- Upper half of a folding propeller's hub: it holds the top ends of the two blade pivots.
- Datum: the propeller's axis.
- Hub below: a middle block, 46 mm along the blades' line and 44 mm across, carries the plate. Four M4 screws pass through at ±11 mm both ways.
- Blade pivots: 8 mm shoulder screws at ±38 mm, put in from above.
- Washers: 28 mm across, one on each pivot, bearing on the plate's underside.
- Load: at 3,400 rpm each 0.17 kg blade, its mass centre 0.23 m out, pulls outward with 4.9 kN. Plate and hub floor share this about equally.
- Turns in open air, rain and dust.
- Yearly need: 480.

Each pivot puts about 2.45 kN into the plate. 7075 carries that in a thin, light piece, and milling from plate gives accurate hole spacing, which the propeller's balance needs.

At 5 mm thick, the 8 mm pivot holes see 61 MPa of bearing pressure. The metal beyond each hole, 11 mm to the plate's end, shears at about 22 MPa. The pivot holes are a plain 8 mm, close on the screws' shoulders, so the blades cannot shift and upset the balance.

In plan the plate is 106 mm long. It is 44 mm wide over the middle block and tapers toward each end, where the corners are rounded to 12 mm. That still covers the 28 mm washers with 1 mm to spare at the tips. The four hub screws have 4.5 mm clearance holes.

The model, in FreeCAD:

```python
"""Hub plate."""

import FreeCAD as App
import Part
from FreeCAD import Vector

CLEAR = {3: 3.4, 4: 4.5, 5: 5.5, 6: 6.6, 8: 9.0}
HUB_SCREWS = [(x, y) for x in (-11, 11) for y in (-11, 11)]  # four M4 on a 31 mm circle
BLADE_PIVOT = 38
BLADE_ROOT = 15
BLADE_BOLT = 8
HUB_HALF = 22
HUB_PLATE_T = 5


def rod(d, x, y, z0, z1):
    return Part.makeCylinder(d / 2, abs(z1 - z0), Vector(x, y, min(z0, z1)))


def prism(points, start, end):
    """A polygon; a third number rounds that corner."""
    corners = [Vector(p[0], p[1], start) for p in points]
    face = Part.Face(Part.makePolygon(corners + corners[:1]))
    solid = face.extrude(Vector(0, 0, end - start))
    for p in points:
        if len(p) > 2:
            middle = Vector(p[0], p[1], (start + end) / 2)
            edges = [e for e in solid.Edges if e.CenterOfMass.distanceToPoint(middle) < 1e-4]
            solid = solid.makeFillet(p[2], edges)
    return solid


def mirrored(points):
    """The whole of an outline from its half at +x."""
    return [*points, *[(-p[0], *p[1:]) for p in points[::-1]]]


def hub_outline():
    inner, outer = BLADE_PIVOT - BLADE_ROOT, BLADE_PIVOT + BLADE_ROOT
    return mirrored([(inner, -HUB_HALF), (outer, -13, 12), (outer, 13, 12), (inner, HUB_HALF)])


plate = prism(hub_outline(), 0, HUB_PLATE_T)
holes = [rod(CLEAR[4], x, y, 0, HUB_PLATE_T) for x, y in HUB_SCREWS]
holes += [rod(BLADE_BOLT, x, 0, 0, HUB_PLATE_T) for x in (-BLADE_PIVOT, BLADE_PIVOT)]

result = plate.cut(holes)
Part.show(result)
```
